Two of these per lamp, 6,000 a year, grip the ball on which the shade is aimed. One shape should serve both sides.

Datum is the centre of the 22 mm ball; its stem is 7 mm thick at the ball and 10 mm from 15 mm out, and leaves downward between the pair. Above, each cheek hangs on its own 4 mm pin, 40 mm long, 25 mm over the ball's centre and 11.2 mm out from the middle plane. A bracket holds the middle of the pin with a knuckle 10 mm wide.

The grip must be adjustable and hold 0.8 N m, and the shade must tilt widely in the plane between the cheeks. A sheathed flat cord, 5.2 x 3.2 mm, crosses one cheek on its way up into the shade. Indoor use, handled daily.

At 6,000 a year a stamping tool pays, and one tool can blank the cheek, emboss the seat and curl the top. I use 2 mm S355, zinc plated.

The seat is a shallow cone with 45 degree walls, 3 mm deep, with a 10 mm hole in its floor. The ball bears on the walls, which leaves 14.1 mm between the cheeks, so the 10 mm stem can pass.

The top edge curls round the pin with 0.1 mm of clearance, so the cheek can hinge. A notch 10.5 mm wide makes room for the bracket's knuckle. In the flat plate it stops 4 mm below the pin's axis, which leaves 2 mm of metal above the cord's hole. The curl reaches 4.1 mm, so at that depth a skin 0.1 mm thick and 1.8 mm wide would be left across the notch and touch that knuckle. The notch is therefore taken right through the curl, to 4.5 mm below the axis. Two M4 screws, 16 mm to either side and 9.5 mm above the ball's centre, draw the pair together between hinge and ball. Being above the ball, they leave the space below free for the stem.

The lower edge is cut back to a lobe of 12 mm radius round the seat. An 8 mm hole, 15 mm up, takes the cord in a snap bush. It is on the centre line, so both cheeks are identical.

CAD program (CadQuery, mm):

```python
"""Cheek. Hangs from the bracket by two curled knuckles; the embossed socket takes the ball.

x runs along the pin, y upward and z outward. x = y = 0 is the ball's centre; z = 0 is the cheek's inner face, 7.06 mm out from it.
"""

from math import cos, radians, sin
import cadquery as cq

PLATE = 2
M4_CLEAR = 4.5
CHEEK_W, CHEEK_H, CHEEK_EAR, CHEEK_LOBE, CHEEK_WAIST = 42, 25, 6, 12, -1
SOCKET_HOLE, SOCKET_TOP, SOCKET_H = 10, 11, 3
CHEEK_SCREW_X, CHEEK_SCREW_Z, CHEEK_CORD_Z, CORD_HOLE = 16, 9.5, 15, 8  # a snap bush lines the cord's hole
KNUCKLE_PIN = 4
KNUCKLE_PLAY = 0.1
KNUCKLE_CURL = 290
NOTCH_W = 10.5
NOTCH_DEEP = 4  # below the pin's axis, in the flat plate
CURL_NOTCH_DEEP = 4.5  # the same through the curl, whose outside reaches 4.1

KNUCKLE_IN = KNUCKLE_PIN / 2 + KNUCKLE_PLAY
KNUCKLE_OUT = KNUCKLE_IN + PLATE


def on_knuckle(r, angle):
    """Point of the curl in the section, r from the pin's axis."""
    return CHEEK_H + r * cos(radians(angle)), KNUCKLE_OUT + r * sin(radians(angle))


def cheek_outline(top):
    outline = (
        cq.Workplane("XY")
        .polyline([
            (-CHEEK_W / 2, top), (-CHEEK_W / 2, CHEEK_EAR), (-CHEEK_LOBE + 1, CHEEK_WAIST),
            (CHEEK_LOBE - 1, CHEEK_WAIST), (CHEEK_W / 2, CHEEK_EAR), (CHEEK_W / 2, top),
        ])
        .close()
        .extrude(CHEEK_H, both=True)
        .union(cq.Workplane("XY").circle(CHEEK_LOBE).extrude(CHEEK_H, both=True))
        .edges("|Z and (not >Y)")
        .fillet(4)
    )
    openings = (
        cq.Workplane("XY")
        .circle(SOCKET_HOLE / 2)
        .moveTo(0, CHEEK_CORD_Z).circle(CORD_HOLE / 2)
        .pushPoints([(s * CHEEK_SCREW_X, CHEEK_SCREW_Z) for s in (-1, 1)]).circle(M4_CLEAR / 2)
        .moveTo(0, CHEEK_H - NOTCH_DEEP).rect(NOTCH_W, top, centered=(True, False))
        .extrude(CHEEK_H, both=True)
    )
    return outline.cut(openings)


# plate with its top edge curled round the pin
sheet = (
    cq.Workplane("YZ")
    .moveTo(-CHEEK_H, 0)
    .lineTo(CHEEK_H, 0)
    .threePointArc(on_knuckle(KNUCKLE_OUT, KNUCKLE_CURL / 2 - 90), on_knuckle(KNUCKLE_OUT, KNUCKLE_CURL - 90))
    .lineTo(*on_knuckle(KNUCKLE_IN, KNUCKLE_CURL - 90))
    .threePointArc(on_knuckle(KNUCKLE_IN, KNUCKLE_CURL / 2 - 90), (CHEEK_H, PLATE))
    .lineTo(-CHEEK_H, PLATE)
    .close()
    .extrude(CHEEK_W, both=True)
)

socket = cq.Workplane(obj=cq.Solid.makeCone(SOCKET_TOP / 2 + SOCKET_H, SOCKET_TOP / 2, SOCKET_H))

# takes the notch right through the curl, and stays clear of the flat plate
curl_notch = (
    cq.Workplane("XY", origin=(0, 0, PLATE + KNUCKLE_PLAY))
    .moveTo(0, CHEEK_H - CURL_NOTCH_DEEP).rect(NOTCH_W, CHEEK_H, centered=(True, False))
    .extrude(CHEEK_H)
)

result = (
    sheet
    .union(socket.translate((0, 0, PLATE)))
    .cut(socket)
    .intersect(cheek_outline(2 * CHEEK_H))
    .cut(curl_notch)
)
```
